A thin rotor runs at 35,000 rpm inside a stator tube and needs a plain bearing just behind its cutting tip. Without one, its 68 mm free length would resonate near 28,000 rpm.

The rotor has a journal 2.5 mm in diameter and 6.2 mm long, between a 3.175 mm shoulder above and the 3.7 mm tip below. The tip unscrews. The stator's bore is 4.0 mm, so the tip has 0.15 mm all round and must never touch. The stator is slipped over the rotor from below.

The only lubricant and coolant is the sample: water, buffers, tissue. Between samples it sees 70% ethanol, and steam at 121 °C. Nothing may leach or rust. Side loads are a few newtons at most. Plan for 3,000 a year, plus spares.

PTFE runs on steel with only water for help, and neither ethanol nor steam harms it. But it wears: 3 N on the journal at 4.6 m/s is about ten times what plain PTFE bears dry. So it must never run dry, and its life in water is to be tested. I turn the sleeve from rod and leave it loose on both faces.

The clearances have to add up to less than the tip's gap. With 3.94 mm outside and 2.55 mm inside, the play is 0.06 mm in the tube and 0.05 mm on the journal. Together they let the rotor move 0.055 mm off centre at the sleeve. The tip's end lies 8.5 mm below the journal and swings further, about 0.07 mm, against its gap of 0.15 mm. Wear adds to this, so a new sleeve goes in before the two plays add up to 0.18 mm, which lets the tip's end swing 0.12 mm.

PTFE grows a lot with heat: about 0.05 mm on this diameter over 100 °C. Steamed inside the tube it should only just stay free, which is to be tested.

The length is 6 mm on a 6.2 mm journal, so it can't be pinched endwise. The shoulder and the tip keep it in place, and unscrewing the tip frees it. The wall is 0.7 mm, thick enough to turn. A small taper at the lower end leads it into the stator.

The part in CadQuery (millimetres):

```python
"""Bearing sleeve."""

import cadquery as cq

SLEEVE_D, SLEEVE_BORE, SLEEVE_L = 3.94, 2.55, 6
LEAD_IN, LEAD_IN_L = 0.3, 0.6  # taper at the lower end: off the radius, and along the axis


def turned(outline):
    """A solid of revolution about z from (r, z) corners."""
    return cq.Workplane("XZ").polyline(outline).close().revolve(360, (0, 0), (0, 1))


outer = SLEEVE_D
bore = SLEEVE_BORE
length = SLEEVE_L

r = outer / 2

result = turned([(bore / 2, 0), (r - LEAD_IN, 0), (r, LEAD_IN_L), (r, length), (bore / 2, length)])
```
